- Staff push, pull and steer a robot by this bar.
- Datum: the bar's middle.
- Clamp: 60 mm long, centred, with a 22 mm bore.
- Mast: walls 82 mm each side, with 22.5 mm holes that the bar slides through.
- Hand switch: its collar fits a 22 mm tube and sits 88 to 115 mm left of the middle. Its 3 mm lead must reach the inside of the mast unseen, and leaves the bar there through a push-in grommet made for a 6 mm hole.
- Grips: rubber sleeves with a closed end 4 mm thick.
- Overall width with grips: within the robot's 500 mm.
- Load: 200 N, level, at either end.
- Indoors, touched all day. 1,000 a year.

Collar and clamp settle the outside at 22 mm, and the lead wants a hollow bar, so this is plain steel tube, bought at 22 mm with a 2 mm wall: S235, ground, sawn, drilled and powder-coated. It stays straight, because it has to slide through the mast.

The coat adds 0.06 to 0.1 mm a side. Left at 22 mm, the bar would come to as much as 22.2 mm and wouldn't slide through the clamp's 22 mm bore. So the tube's outside is ground to 21.7 mm before coating, which leaves a wall of 1.85 mm; with its coat it measures 21.9 at most, and clamp and collar close on it.

At 476 mm long it measures 484 with its grips, 8 inside the robot on each side.

Taken at the clamp's edge, 200 N on the end bends it with 200 × 208 = 41.6 N m. The ground tube's modulus is 528 mm³, so the stress is 79 MPa against a yield of 235.

Two 6 mm holes in the underside serve the lead. One is under the switch at 101.5, the other inside the mast at 48. A level push leaves the underside almost unstressed, so the holes cost little strength there.

CAD program (CadQuery, mm):

```python
"""Handlebar; x points to the robot's left, z up."""

import cadquery as cq

BAR_D = 21.7  # ground from 22 before coating; the coat brings it to 21.9 at most
BAR_T = 1.85  # what grinding leaves of a 2 wall
BAR_SPAN = 484
GRIP_END = 4
COLLAR_X = 88
COLLAR_L = 27

BAR_LEAD_X = (48, COLLAR_X + COLLAR_L / 2)  # the assist switch's lead runs inside the tube

bar = (
    cq.Workplane("YZ")
    .circle(BAR_D / 2)
    .circle(BAR_D / 2 - BAR_T)
    .extrude(BAR_SPAN / 2 - GRIP_END, both=True)
)
lead_holes = (
    cq.Workplane("XY", origin=(0, 0, -BAR_D / 2))
    .pushPoints([(x, 0) for x in BAR_LEAD_X])
    .circle(6 / 2)
    .extrude(BAR_D / 2)
)

result = bar.cut(lead_holes)
```
